- Closes the cable space in a machine's upright post, and carries an emergency stop button.
- Opening: 74 mm wide, 2,078 mm high. Both long sides have returns 14 mm deep and 3 mm thick.
- Datum: the opening's lower end and its lock-side edge.
- Lock: barrel of 16 mm diameter, 1,040 mm up and 39 mm in. It seats on a lug 14 mm behind the face. The lug reaches 60 mm up and down from the lock, and from the lock-side return to 55 mm in.
- Stop button: 22 mm type to IEC 60947-5-1, 1,240 mm up, on the centre line.
- One person removes it with a single lock; the other long side must hold by itself.
- Hand slaps on the button must not make it rattle.
- Dry hall. 40 a year.

With one lock allowed, the opposite long edge has to hook in. I fold the flap from 1.5 mm DC01, a soft sheet that bends cleanly, after laser cutting it with both holes.

It measures 2,074 × 70 mm, which leaves 2 mm all round for paint and for swinging it in. The hook edge goes back 16.5 mm and turns outwards, so it passes the 14 mm return with 1 mm to spare and reaches 6 mm past the opening's edge. The other three edges fold back 14 mm. They stiffen a long, narrow sheet, and help to carry a slap on the button to the lug, 200 mm below it, on which the lock-side edge rests.

A bare hook would rattle even with only 0.3 mm of play, and it stops the flap from moving out, but not a slap from pushing it in. So the 1 mm behind the return takes soft foam tape, 2 mm thick when free: four pieces of 50 × 5 mm, spread along the hook, which the return squeezes to 1 mm. Two rubber blocks, 40 mm along the post, 15 mm across and 13 mm thick, are glued to the flap's back, with their middles 37 mm above and below the lock and 47 mm in. The lock squeezes them into the 12.5 mm between sheet and lug, and they back the hook side against a slap.

The lock hole is 16.5 mm for the 16 mm barrel. The button's hole is the standard 22.3 mm. Powder coat finishes the sheet, before tape and blocks are glued on.

The part in FreeCAD (millimetres):

```python
"""Middle flap.

The origin is the middle of its outer face: x runs up the post, y towards the lock side, z outwards.
The opening's lower end lies at x = -1039, its lock-side edge at y = 37.
Glued on after coating: foam tape along the hook, and rubber blocks with their middles at (-36, -10) and (38, -10).
"""

import FreeCAD as App
import Part
from FreeCAD import Vector

HEIGHT = 2200
FOOT_H = 100
ROOF_T = 2
TOP = HEIGHT - ROOF_T
THIN = 1.5
THICK = 3
THIN_BEND, POST_PLATE_T = 2.5, 10
MID_OPEN = 74
RETURN = 14  # depth of the opening's returns, and of the flap's three plain edges
FLAP_GAP, HOOK = 2, 8
HOOK_ROOM = 1  # between return and hook, for foam tape that is 2 thick when free
LUG_HOLE = 42
LOCK_BARREL = 16
STOP_Z = 1350
POST_LOCK_Z = 1150
BUTTON_HOLE = 22.3  # IEC 60947-5-1
Z = Vector(0, 0, 1)


def band(points, t, radius):
    """Section of a folded sheet along its middle line, with square bends."""
    points, sides, middle = [Vector(*p) for p in points], [], radius + t / 2
    ways = [(b - a).normalize() for a, b in zip(points, points[1:])]
    for side in (t / 2, -t / 2):
        here, edges = points[0] + Z.cross(ways[0]) * side, []
        for corner, before, after in zip(points[1:], ways, ways[1:]):
            start = corner - before * middle + Z.cross(before) * side
            end = corner + after * middle + Z.cross(after) * side
            centre = corner + (after - before) * middle
            halfway = centre + (before - after).normalize() * (start - centre).Length
            edges += [Part.LineSegment(here, start).toShape(), Part.Arc(start, halfway, end).toShape()]
            here = end
        edges.append(Part.LineSegment(here, points[-1] + Z.cross(ways[-1]) * side).toShape())
        sides.append(edges)
    caps = [
        Part.LineSegment(p + Z.cross(w) * (t / 2), p - Z.cross(w) * (t / 2)).toShape()
        for p, w in ((points[0], ways[0]), (points[-1], ways[-1]))
    ]
    return Part.Face(Part.Wire([*sides[0], caps[1], *reversed(sides[1]), caps[0]]))


def tray(w, h, t, flanges):
    """A sheet with its face on z = 0 and its edges folded back. A flange is a depth, or (depth, toe) if it turns outward again."""
    outer = THIN_BEND + t
    corners = [Vector(-w / 2, -h / 2, 0), Vector(w / 2, -h / 2, 0), Vector(w / 2, h / 2, 0), Vector(-w / 2, h / 2, 0)]
    sheet = Part.makeBox(w - 2 * outer, h - 2 * outer, t, Vector(outer - w / 2, outer - h / 2, -t))
    parts = []
    for corner, following, flange in zip(corners, corners[1:] + corners[:1], flanges):
        depth, toe = flange if isinstance(flange, tuple) else (flange, 0)
        length = (following - corner).Length
        way = (following - corner).normalize()
        # x points out of the sheet, y along its normal, and the edge runs along -z
        across = App.Placement(corner, App.Rotation(way.cross(Z), Z, way * -1)).toMatrix()
        rim = [(-t / 2, t / 2 - depth), (toe, t / 2 - depth)] if toe else [(-t / 2, -depth)]
        section = band([(-outer - 1, -t / 2), (-t / 2, -t / 2), *rim], t, THIN_BEND)
        section.translate(Vector(0, 0, -outer))
        parts.append(section.extrude(Vector(0, 0, 2 * outer - length)).transformed(across))
        if not toe:  # the flange runs on to close the corner
            end = t + 0.2
            wing = Part.makeBox(t, depth - outer - 1, length - 2 * end, Vector(-t, -depth, end - length))
            parts.append(wing.transformed(across))
    return sheet.multiFuse(parts).removeSplitter()


POST_Z = (FOOT_H + POST_PLATE_T, TOP - POST_PLATE_T)
LOCK_IN = LUG_HOLE - THICK - FLAP_GAP
POST_FLAP_L, POST_FLAP_Z = POST_Z[1] - POST_Z[0] - 2 * FLAP_GAP, sum(POST_Z) / 2
MID_FLAP_W = MID_OPEN - 2 * FLAP_GAP
POST_STOP = (STOP_Z - POST_FLAP_Z, 0)
MID_LOCK = (POST_LOCK_Z - POST_FLAP_Z, MID_FLAP_W / 2 - LOCK_IN)

flap = tray(POST_FLAP_L, MID_FLAP_W, THIN, [(RETURN + THIN + HOOK_ROOM, HOOK), RETURN, RETURN, RETURN])
for at, d in ((MID_LOCK, LOCK_BARREL + 0.5), (POST_STOP, BUTTON_HOLE)):
    flap = flap.cut(Part.makeCylinder(d / 2, THIN, Vector(*at, -THIN)))

result = flap
Part.show(result)
```
